Housing for a vacuum pump's 230 V terminals; 3,000 a year.

- Datum: pad on the motor's side, at shaft height; x toward the fan, y up.
- Pad: y = ±16, M4 threads at x = -31 and 27, y = ±9. Leads emerge at (-17, -3), the earth screw is at (-8, 7).
- A housing rib runs along y = -33.6, its crest 0.8 mm below the pad.
- Lid: x = ±39, y = -48 to 32, screws at (±34, 27) and (±34, -43). Its gasket runs inside them.
- Both joints have 2 mm foam, to be squeezed to 1.4.
- Contents: capacitor 47 x 32 x 20 mm, with a screw ear 9 mm above its base; fuse holder 24 x 9 mm with one screw; M12 push switch, worked from above; M16 cord gland at the fan end, its nut 23 mm across corners.
- Lifting the pump by its cord puts 80 N on the gland's end, 25 mm outside the wall, in any direction.
- Soap splashes, 0 to 50 °C.

Mains parts need an insulating, flame-retardant shell with many small details, so I mould it in PA6-GF30 V0. Walls are 2.5 mm with 1° of draft. The gland and switch holes lie in two side walls and need slides.

At 38 mm deep, the box takes the gland's nut between floor and rim. The worst pull on the gland is 80 N straight off the pad. It acts 95 mm from the far pair of screws and puts 80 x 95 / 58 = 131 N on the near pair.

A 40 x 24 mm window in the floor leaves the leads and earth screw accessible. Stops 1.4 mm high round the screws set the squeeze of both foams.

The box hangs 31 mm below the pad, with the capacitor there. Two feet, 2.1 mm high, end 0.1 mm off the rib and stop the floor from bending further.

The lid's screws go into corner posts outside the gasket, so their holes can't leak inward. The posts are cored from below to avoid thick lumps. One 9 mm boss meets the capacitor's ear; another carries the fuse holder.

CAD program (FreeCAD, mm):

```python
"""Terminal box.

x runs toward the fan and y up, as in the brief, but y = 0 lies 8 mm below the shaft's height.
z = 0 is the outside of the floor, 1.4 mm off the pad; z points toward the lid.
"""

import math

import FreeCAD as App
import Part
from FreeCAD import Vector

BOX_DOWN = 8
BOX_W = 78
BOX_H = 80
BOX_D = 38
BOX_T = 2.5
BOX_R = 6
GLAND_AT, SWITCH_AT = (10, 20), (17, 26)  # (y, z) in the side, (x, z) in the top
BOX_SCREWS = [(x, BOX_DOWN + y) for x in (-31, 27) for y in (-9, 9)]
BOX_FEET, BOX_FOOT_H = [(x, -25.5) for x in (-35, 35)], 2.1  # they prop the box's overhang on a rib of the housing
EAR_AT = (28.5, -18)
GLAND_HOLE, SWITCH_HOLE = 16.4, 12.4  # for M16 x 1.5 and M12 x 0.75
WINDOW_AT = (-4, 8.5)
WINDOW = (40, 24)
FOAM_GAP, FLOOR_STOP_D, LID_STOP_D = 1.4, 7.5, 5.6  # stops round the screws set the foam's squeeze
FUSE_AT = (-12, 29)
BOSS_H = 9
LID_SCREWS = [(x * (BOX_W / 2 - 5), y * (BOX_H / 2 - 5)) for x in (-1, 1) for y in (-1, 1)]


def slope(angle):
    return math.tan(math.radians(angle))


def rounded(corners, z, inset=0):
    """A wire at z through square corners (x, y, radius), counter-clockwise, moved inwards by the inset."""
    arcs = []
    for i, (x, y, r) in enumerate(corners):
        p = Vector(x, y, z)
        before, after = corners[i - 1], corners[(i + 1) % len(corners)]
        a = (Vector(before[0], before[1], z) - p).normalize()
        b = (Vector(after[0], after[1], z) - p).normalize()
        centre = p + (a + b) * r
        # outer corners get a smaller radius, inner corners a larger one
        radius = r - inset if b.cross(a).z > 0 else r + inset
        arcs.append((centre - b * radius, centre - (a + b) * (radius / math.sqrt(2)), centre - a * radius))
    edges = []
    for arc, following in zip(arcs, arcs[1:] + arcs[:1]):
        edges.append(Part.Arc(*arc).toShape())
        edges.append(Part.LineSegment(arc[2], following[0]).toShape())
    return Part.Wire(edges)


def rectangle(w, h, r, at=(0, 0)):
    """The corners of a rounded rectangle."""
    return [(at[0] + u * w / 2, at[1] + v * h / 2, r) for u, v in ((1, 1), (-1, 1), (-1, -1), (1, -1))]


def drafted(corners, z0, z1, angle):
    """The profile at z0, extruded to z1 and narrowing by the draft angle."""
    inset = abs(z1 - z0) * slope(angle)
    return Part.makeLoft([rounded(corners, z0), rounded(corners, z1, inset)], True, True)


def cones(places, z, r1, r2, h):
    """Upright cones with their base at z."""
    return [Part.makeCone(r1, r2, h, Vector(x, y, z)) for x, y in places]


GLAND = Vector(BOX_W / 2 - (BOX_D - GLAND_AT[1]) * slope(1), *GLAND_AT)
SWITCH = Vector(SWITCH_AT[0], BOX_H / 2 - (BOX_D - SWITCH_AT[1]) * slope(1), SWITCH_AT[1])


def box_mouth():
    x, y, boss = BOX_W / 2 - BOX_T, BOX_H / 2 - BOX_T, 7.5
    quarter = [(x, y - boss, 1.5), (x - boss, y - boss, 5), (x - boss, y, 1.5)]
    half = quarter + [(-u, v, r) for u, v, r in reversed(quarter)]
    return half + [(-u, -v, r) for u, v, r in half]


def box_floor_holes(d):
    window = Part.Face(rounded(rectangle(*WINDOW, 3, WINDOW_AT), -BOX_T))
    holes = [window.extrude(Vector(0, 0, 2 * BOX_T))]
    for x, y in BOX_SCREWS:
        holes.append(Part.makeCylinder(d / 2, 2 * BOX_T, Vector(x, y, -BOX_T)))
    return holes


box = drafted(rectangle(BOX_W, BOX_H, BOX_R), BOX_D, 0, 1)
box = box.cut(drafted(box_mouth(), BOX_D, BOX_T, 1))

box = box.fuse(
    cones(BOX_SCREWS, -FOAM_GAP, FLOOR_STOP_D / 2 - 0.05, FLOOR_STOP_D / 2, FOAM_GAP)
    + cones(BOX_FEET, -BOX_FOOT_H, 2.4, 2.5, BOX_FOOT_H)
).removeSplitter()
box = box.cut(box_floor_holes(4.5))

box = box.fuse(cones((EAR_AT, FUSE_AT), BOX_T, 3.3, 3.1, BOSS_H)).removeSplitter()
box = box.cut(cones((EAR_AT, FUSE_AT), BOX_T, 1.1, 1.2, BOSS_H))

box = box.cut(cones(LID_SCREWS, 0, 2.8, 2.5, BOX_D - 12))
box = box.fuse(cones(LID_SCREWS, BOX_D, LID_STOP_D / 2, LID_STOP_D / 2 - 0.05, FOAM_GAP)).removeSplitter()
box = box.cut(cones(LID_SCREWS, BOX_D + FOAM_GAP - 11, 1.1, 1.22, 11))

for at, axis, d in ((GLAND, Vector(1, 0, 0), GLAND_HOLE), (SWITCH, Vector(0, 1, 0), SWITCH_HOLE)):
    box = box.cut(Part.makeCylinder(d / 2, 3 * BOX_T, at - axis * (1.5 * BOX_T), axis))

result = box.removeSplitter()
Part.show(result)
```
